Crews check a 15 kV elbow for voltage by touching a small metal contact with a detector. The contact is buried in the elbow's insulation and picks up voltage by capacitance alone; about 1 pF is enough.

Heights are from the cable's axis, along the contact's own axis. The live screen below is a cylinder of 12 mm radius round the cable. Leave 7.5 mm of solid insulation over it. The contact comes out through a 26 mm hole in the earthed skin, which begins about 20 mm up, and must not touch the skin.

The insulation's face is at 38.5 mm. A cap's conductive pad, 8 mm across, comes down to 40.2 mm and must be pressed back by about 0.8 mm to earth the contact. Rubber is injected round the contact under pressure, so it has to be held in place from outside. It lives in damp cabinets. Make 100,000 a year.

Capacitance wants area close to the live screen, while the detector needs only a small end. That gives a headed shape: a 22 mm plate on a 10 mm stem.

The plate's face sits 19.5 mm up, which leaves exactly the 7.5 mm of insulation. As a flat capacitor it would give about 1.3 pF. The screen curves away beneath it, so about 1 pF remains. In the 26 mm hole the plate keeps 2 mm from the earthed skin all round.

The stem ends at 41 mm. It stands 2.5 mm out of the insulation and presses the cap's pad back by 0.8 mm. A hole 5 mm wide and 12 mm deep in this end takes a peg of the mould, which holds the part while rubber flows round it.

A few blows on brass wire upset the plate and sink the hole, with no undercut and little waste. Nickel plating keeps the contact face clean, and rounded edges ease the field.

The part in OpenSCAD (millimetres):

```openscad
// Test terminal. Its plate faces the live screen as a capacitor of about 1.1 pF, against 8.5 pF to the earthed skin.

$fn = 96;

PLATE_Y = 19.5;
PLATE_R = 11;
PLATE_T = 3;
STEM_R = 5;
TERMINAL_Y = 41;
PEG_R = 2.5;  // the terminal's hole for the mould's peg
PEG_DEPTH = 12;

ARC_STEPS = 16;  // segments in each fillet

function xy(c) = [c[0], c[1]];
function unit(v) = v / norm(v);

// The arc that rounds the square corner p, between its neighbours a and b.
function fillet(a, p, b, radius) =
    let (u = unit(a - p), v = unit(b - p), centre = p + radius * (u + v))
    [for (i = [0 : ARC_STEPS])
        let (t = 90 * i / ARC_STEPS)
        centre - radius * (v * cos(t) + u * sin(t))];

// A face in XY through corners [x, y] or [x, y, fillet radius].
module outline(corners) {
    n = len(corners);
    polygon([
        for (i = [0 : n - 1])
            let (c = corners[i])
            each len(c) == 3
                ? fillet(xy(corners[(i + n - 1) % n]), xy(c), xy(corners[(i + 1) % n]), c[2])
                : [c]
    ]);
}

module terminal_section() {
    outline([
        [0, PLATE_Y],
        [PLATE_R, PLATE_Y, 1.4],
        [PLATE_R, PLATE_Y + PLATE_T, 1.4],
        [STEM_R, PLATE_Y + PLATE_T, 0.8],
        [STEM_R, TERMINAL_Y, 0.5],
        [PEG_R, TERMINAL_Y, 0.3],
        [PEG_R, TERMINAL_Y - PEG_DEPTH, 0.5],
        [0, TERMINAL_Y - PEG_DEPTH]
    ]);
}

module terminal() {
    rotate([-90, 0, 0])
        rotate_extrude()
            terminal_section();
}

terminal();
```
